- Rotor of a direct-drive motor in a cleanroom robot. Two motors, one inverted, use the same piece: 600 a year.
- Heights in mm from the motor's joint face.
- Magnets: 20 arcs of 15 degrees, inner radius 44.3, 3 thick, from 10 to 38, about 1 T in the gap; stator bore 96.
- Bearing pair, bore 50, from 47 to 79; its keeper's screw heads come down to 41.3, and the keeper's bore is 74.
- Then a 4 mm spacer, an encoder hub of bore 50 from 83 to 90, and an M50 x 1.5 lock nut, 14 high.
- One motor drives a flange at height 105, the other a 52 mm shaft flange at 34, inside the magnets. Both have a 34 mm spigot, 3 long, and six M4 screws on a 41.5 circle.
- The motor with the shaft flange has a hose through its middle, and a fixed rotary union, 32 mm across, reaches 31 mm in from its end at 105. The 30 mm shaft on that flange passes right through the other motor and turns separately.
- Peak torque 9 N m; tipping moment about 15 N m.

The piece must close the magnets' flux and also run in precision bearings without rusting. Tempered 420 stainless does both, and it is turned from bar.

The magnets sit on a cup of 88.6 mm with a wall of 4.3 mm. Half a magnet's flux, 5.8 mm wide at 1 T, then gives about 1.35 T in the wall. A lip at 38 mm sets the magnets' height. The cup ends at 40 mm, 1.3 mm short of the keeper's screw heads.

A 57 mm shoulder takes the bearings, and the 50 mm journal is ground to +0.002/−0.005 mm, so that it does not change their preload. Reliefs let the grinding wheel run out at the shoulder and the threading tool before the encoder's end.

The 34 mm bore serves as register at both ends and as the passage. Both faces have the six M4 threads, so one piece fits either motor. Inside, the cup is bored to 80 mm, which leaves room round the 52 mm flange.

The model, in FreeCAD:

```python
"""Rotor shaft. One of two alike: a cup for the magnets on a hollow shaft, tapped at both ends."""

import math
import FreeCAD as App
import Part
from FreeCAD import Vector

UP = Vector(0, 0, 1)
DOWN = Vector(0, 0, -1)
PITCH = {3: 0.5, 4: 0.7, 5: 0.8, 6: 1.0, 8: 1.25, 30: 1.5}  # metric threads, coarse up to M8
LEAD_IN = 0.4


def polar(r, degrees):
    return r * math.cos(math.radians(degrees)), r * math.sin(math.radians(degrees))


def circle_of(d, count):
    return [polar(d / 2, 360 * k / count) for k in range(count)]


def across(width, middle=0):
    return middle - width / 2, middle + width / 2


STATOR_AT = 10
STACK = 28
MAGNET_T = 3
YOKE_D, YOKE_BORE, YOKE_AT, WEB_AT = 88.6, 80, STATOR_AT - 1, (34, 40)
SPINDLE_BEARING = (50, 80, 16)  # 7010
SPINDLE_AT = 63
SPINDLE_SEAT = across(2 * SPINDLE_BEARING[2], SPINDLE_AT)  # a matched pair, back to back; its rings are clamped, not pressed, so that it keeps its ground-in preload
SPINDLE_SHOULDER = 57
ROTOR_BORE = 34
ROTOR_END = 105
ROTOR_SCREWS = circle_of(41.5, 6)
ROTOR_RELIEFS = [(49.4, 47, 49), (47.8, 86.5, 89.5)]


def on_z(points, z, way=UP):
    """Places on a face that looks along way."""
    return [(Vector(x, y, z), way) for x, y in points]


def drill(places, d, depth):
    return [Part.makeCylinder(d / 2, depth, point, -way) for point, way in places]


def tap(places, m, depth):
    """A blind thread, with its core hole three pitches deeper."""
    return drill(places, m, depth) + drill(places, m - PITCH[m], depth + 3 * PITCH[m])


journal, lip = SPINDLE_BEARING[0], STATOR_AT + STACK
(relief_1, start_1, end_1), (relief_2, start_2, end_2) = ROTOR_RELIEFS

# Half section, as (diameter, height)
section = [
    (YOKE_BORE, YOKE_AT),
    (YOKE_D - 2 * LEAD_IN, YOKE_AT),
    (YOKE_D, YOKE_AT + LEAD_IN),
    (YOKE_D, lip),
    (YOKE_D + MAGNET_T, lip),
    (YOKE_D + MAGNET_T, WEB_AT[1]),
    (SPINDLE_SHOULDER, WEB_AT[1]),
    (SPINDLE_SHOULDER, SPINDLE_SEAT[0]),
    (relief_1, start_1),
    (relief_1, end_1),
    (journal, end_1),
    (journal, start_2),
    (relief_2, start_2),
    (relief_2, end_2),
    (journal, end_2),
    (journal, ROTOR_END - 1),  # its end is threaded M50 x 1.5
    (journal - 2, ROTOR_END),
    (ROTOR_BORE + 2 * LEAD_IN, ROTOR_END),
    (ROTOR_BORE, ROTOR_END - LEAD_IN),
    (ROTOR_BORE, WEB_AT[0] + LEAD_IN),
    (ROTOR_BORE + 2 * LEAD_IN, WEB_AT[0]),
    (YOKE_BORE, WEB_AT[0]),
]
points = [Vector(d / 2, 0, z) for d, z in section]
shaft = Part.Face(Part.makePolygon(points + points[:1])).revolve(Vector(0, 0, 0), UP, 360)
shaft = shaft.cut(tap(on_z(ROTOR_SCREWS, ROTOR_END) + on_z(ROTOR_SCREWS, WEB_AT[0], DOWN), 4, 7.5))

result = shaft
Part.show(result)
```
